An 8 mm glass shaft hangs in a socket under a flask's cap, and this part clamps it there by hand. Heights are from the socket's open lower end. The socket has an M20 x 1.5 thread for 11 mm, then a smooth 17 mm bore from 13.2 to 19.7 mm. A split plastic ring in the shaft's groove, 11.2 mm across and 2.6 mm thick, is centred at 21.2 mm and must be wedged up against a 90° cone in the socket, whose mouth is at 21.7 mm.

The part also carries an O-ring, 12.4 x 2.6 mm, which seals in the smooth bore and keeps the thread from working loose. The shaft pulls down with about 5 N. Everything is steamed at 121 °C and undone for washing, with about 0.4 N·m at the fingers.

PEI stays stiff in steam and cuts a clean thread, so I turn the nut from rod. Its upper end has a 90° countersink, 11.2 mm across, that wedges the split ring into its groove and centres the shaft. When tight, the end stops 1 mm short of the socket's cone, which leaves travel for retightening as the ring beds.

The O-ring sits in a 12.7 mm groove on a 16.5 mm nose. In the 17 mm bore it has 2.15 mm of room, a 17% squeeze. On the nut it measures 17.9 mm, so it passes the socket's thread crests, at about 18.4 mm, untouched.

The male thread is 10 mm long, with a relief of 17.7 mm behind it. An 8.2 mm bore through the 41 mm length steadies the shaft. The head hangs below the socket, 26 mm across and knurled for fingers.

CAD program (OpenSCAD, mm):

```openscad
// Retaining nut. z = 0 is the face of the knurled head.

$fn = 96;

GUIDE_D = 8.2;
CONE_D = 11.2;  // 90 degree mouths of nut and seat: they wedge the split ring into the groove, and once it has bedded the shaft still hangs centred in the lower
NUT_L = 41;
NUT_HEAD_D = 26;  // the head's knurl is drawn plain
NUT_HEAD_H = 7.5;
NUT_BODY_D = 22.5;
NUT_THREAD = 20;
NUT_THREAD_Z = [21, 31];
NUT_SHOULDER = 18;
NUT_RELIEF_D = 17.7;
NUT_NOSE_D = 16.5;
NUT_GROOVE_D = 12.7;
NUT_GROOVE_Z = [35, 38.5];
NUT_OUTSIDE = [
    [NUT_HEAD_D / 2 - 1.5, 0],
    [NUT_HEAD_D / 2, 1.5],
    [NUT_HEAD_D / 2, NUT_HEAD_H - 1],
    [NUT_BODY_D / 2, NUT_HEAD_H + 0.75],
    [NUT_BODY_D / 2, NUT_SHOULDER - 0.5],
    [NUT_BODY_D / 2 - 0.5, NUT_SHOULDER],
    [NUT_THREAD / 2, NUT_SHOULDER],
    [NUT_THREAD / 2, NUT_THREAD_Z[1] - 1],
    [NUT_NOSE_D / 2, NUT_THREAD_Z[1] + 0.75],
    [NUT_NOSE_D / 2, NUT_L - 0.8],
    [NUT_NOSE_D / 2 - 0.8, NUT_L],
];
NUT_GROOVES = [  // root diameter, low, high
    [NUT_GROOVE_D, NUT_GROOVE_Z[0], NUT_GROOVE_Z[1]],
    [NUT_RELIEF_D, NUT_SHOULDER, NUT_THREAD_Z[0]],
];
eps = 0.01;

// Half section (r, z) of the guide bore with its countersunk mouth.
module bore_profile() {
    polygon([
        [-eps, -eps],
        [GUIDE_D / 2, -eps],
        [GUIDE_D / 2, NUT_L - (CONE_D - GUIDE_D) / 2],
        [CONE_D / 2 + eps, NUT_L + eps],
        [-eps, NUT_L + eps],
    ]);
}

module nut() {
    rotate_extrude()
        difference() {
            polygon(concat(NUT_OUTSIDE, [[0, NUT_L], [0, 0]]));
            for (groove = NUT_GROOVES)
                translate([groove[0] / 2, groove[1]])
                    square([NUT_THREAD, groove[2] - groove[1]]);
            bore_profile();
        }
}

nut();
```
